Needed: the rim of a drone's parachute canister, where ejection cords turn over rollers and a lid snaps shut. Heights are from the upper end of the canister's tube, which is 58 mm outside and 56 mm inside.

- The lid seats at 6.5 mm. Its two barbs reach 28.6 mm from the axis, between 3.3 and 4.2 mm under that seat.
- Four rollers, 90° apart, are 9.6 mm long and 7.4 mm across, with a 5 mm drum between their flanges for the cords. Their axes lie at 30.3 mm radius and 4.1 mm height, on pins of 2 x 16 mm.
- Each roller presses down with 95 N, permanently.
- Between two rollers, three 2 mm parachute lines leave side by side under the closed lid, and must not chafe.
- The bore must let a 55.6 mm bag pass. The bag has grooves for the rollers and cords, 10.2 mm wide and 3.1 mm deep.

Outdoors; 100 a year.

A ring with four forks, an inside groove and a rounded sill has undercuts in several directions. Printing it from nylon powder avoids a mould with slides, and PA12 is tough enough for the lid's snap.

The ring keeps the tube's 56 mm bore. A 3.5 mm skirt is bonded round the tube, and a shoulder rests on the tube's end, so the rollers' load doesn't hang on the adhesive.

Each fork is 16 mm wide with a 10.2 mm gap, which gives the roller 0.6 mm of end play. The cheeks are 2.9 mm thick; half of 95 N on a 2 mm pin gives 8 MPa there. The pins are bonded into 2.2 mm holes.

The cord comes down off the roller's drum at 32.8 mm radius. If the floor between the cheeks reached out as far as they do, to 32.7 mm, it would end in a sharp lip 0.1 mm from the cord. That is less than a printed part holds, so the lip could cut the cord. The floor therefore ends at 31.5 mm, 1.3 mm clear of the cord, and its edge is rounded to 1 mm. On the inner side the cord leaves the drum at 27.8 mm, less than 0.2 mm from the tube's end, which lies bare between the cheeks with a square edge at 28 mm. The tube's designer is asked to have that edge rounded to 0.5 mm and smoothed before the ring is bonded on.

The lid's groove is 0.7 mm deep and leaves the barbs 0.1 mm. For the lines, the wall is lowered by 2.4 mm over a width of 6.6 mm, and its top is rounded. If the lid's groove ran all round, it would cut through the inner side of that rounding and leave a sharp edge at 28.4 mm radius, on which the lines would chafe. So the groove stops short of the lines: over a width of 8 mm the wall stays flush with the bore, and the rounding follows the ring's curve. The barbs don't need the groove there: they snap in at 90° and 270°, and the lines leave at 198°.

CAD program (build123d, mm):

```python
"""Parachute crown. The upper end of the canister's tube is at z = 143.5."""

from functools import cache
from build123d import *

CAGE_BORE = 56
CAGE_H = 150
CAGE_TUBE = (26, 143.5)
CAGE_SEAT = 58.2
CUP_D = 61.5
CROWN_Z = 140
CORD_ANGLES = range(45, 360, 90)
ROLLER_AT = (30.3, 147.6)
ROLLER = (5, 9.6)
ROLLER_PIN = (2, 16)
ROLLER_PLAY = 0.1
ROLLER_FLOOR, LIP_ROUND = 31.5, 1  # where the floor under a roller ends, and its edge; the cord comes down at 32.8
BRIDLE_SILL = 147.6
BRIDLE_ANGLE, BRIDLE_ARC = 198, 13.6  # degrees; the arc is 6.6 mm at the bore, for three 2 mm lines
GROOVE_GAP = 16.4  # degrees, 8 mm at the bore: here the lid's groove is left out, to keep the sill round under the lines
CUT = Mode.SUBTRACT


def turned(*profile, mode=Mode.ADD):
    """Revolves (radius, z) corners about z."""
    with BuildSketch(Plane.XZ) as half:
        Polygon(*profile, align=None)
    revolve(half.sketch, Axis.Z, mode=mode)


def circles(d, points, mode=CUT):
    with Locations(*points):
        Circle(d / 2, mode=mode)


ROLLER_ROOM = ROLLER[1] + 0.6


@cache
def make_parachute_crown():
    """The rim of the cage: a groove for the lid's barbs, a fork for each roller and a round sill for the riser."""
    r, bore, seat, sill = CUP_D / 2, CAGE_BORE / 2, CAGE_SEAT / 2, (CUP_D - CAGE_BORE) / 4 + 0.02  # the sill's round just spans the wall
    (x, z), (pin, long), eye = ROLLER_AT, ROLLER_PIN, CAGE_H - ROLLER_AT[1]
    with BuildPart() as p:
        turned((seat, CROWN_Z), (r, CROWN_Z), (r, CAGE_H), (bore + 0.5, CAGE_H), (bore, CAGE_H - 1), (bore, CAGE_TUBE[1]), (seat, CAGE_TUBE[1]))
        with BuildSketch(Plane.XZ.rotated((0, 0, BRIDLE_ANGLE + GROOVE_GAP / 2))):  # the lid's groove
            Polygon((bore - 0.7, CAGE_H - 6), (bore + 0.7, CAGE_H - 5), (bore + 0.7, CAGE_H - 3.2), (bore - 0.7, CAGE_H - 1.8), align=None)
        revolve(axis=Axis.Z, revolution_arc=360 - GROOVE_GAP, mode=CUT)
        for angle in CORD_ANGLES:
            side = Plane.XZ.rotated((0, 0, angle))
            with BuildSketch(side):
                Polygon((seat, CROWN_Z), (x, CROWN_Z), (x + eye, CAGE_TUBE[1]), (x + eye, CAGE_H), (bore, CAGE_H), (bore, CAGE_TUBE[1]), (seat, CAGE_TUBE[1]), align=None)
            extrude(amount=long / 2, both=True)
            with BuildSketch(side) as gap:  # room for the roller, and for the cord outside the floor
                lip = (ROLLER_FLOOR, CAGE_TUBE[1])
                Polygon((x - 6, CAGE_TUBE[1]), lip, (ROLLER_FLOOR, CROWN_Z), (x + 6, CROWN_Z), (x + 6, CAGE_H + 6), (x - 6, CAGE_H + 6), align=None)
                fillet(gap.vertices().sort_by_distance(lip)[0], LIP_ROUND)
            extrude(amount=ROLLER_ROOM / 2, both=True, mode=CUT)
            with BuildSketch(side):
                circles(pin + 2 * ROLLER_PLAY, [(x, z)], Mode.ADD)
            extrude(amount=long, both=True, mode=CUT)
        with BuildSketch(Plane.XZ.rotated((0, 0, BRIDLE_ANGLE - BRIDLE_ARC / 2))):
            with Locations(((r + bore) / 2, BRIDLE_SILL - sill)):
                Rectangle(12, 8, align=(Align.CENTER, Align.MIN))
                Circle(sill, mode=CUT)
        revolve(axis=Axis.Z, revolution_arc=BRIDLE_ARC, mode=CUT)
    return p.part


result = make_parachute_crown()
```
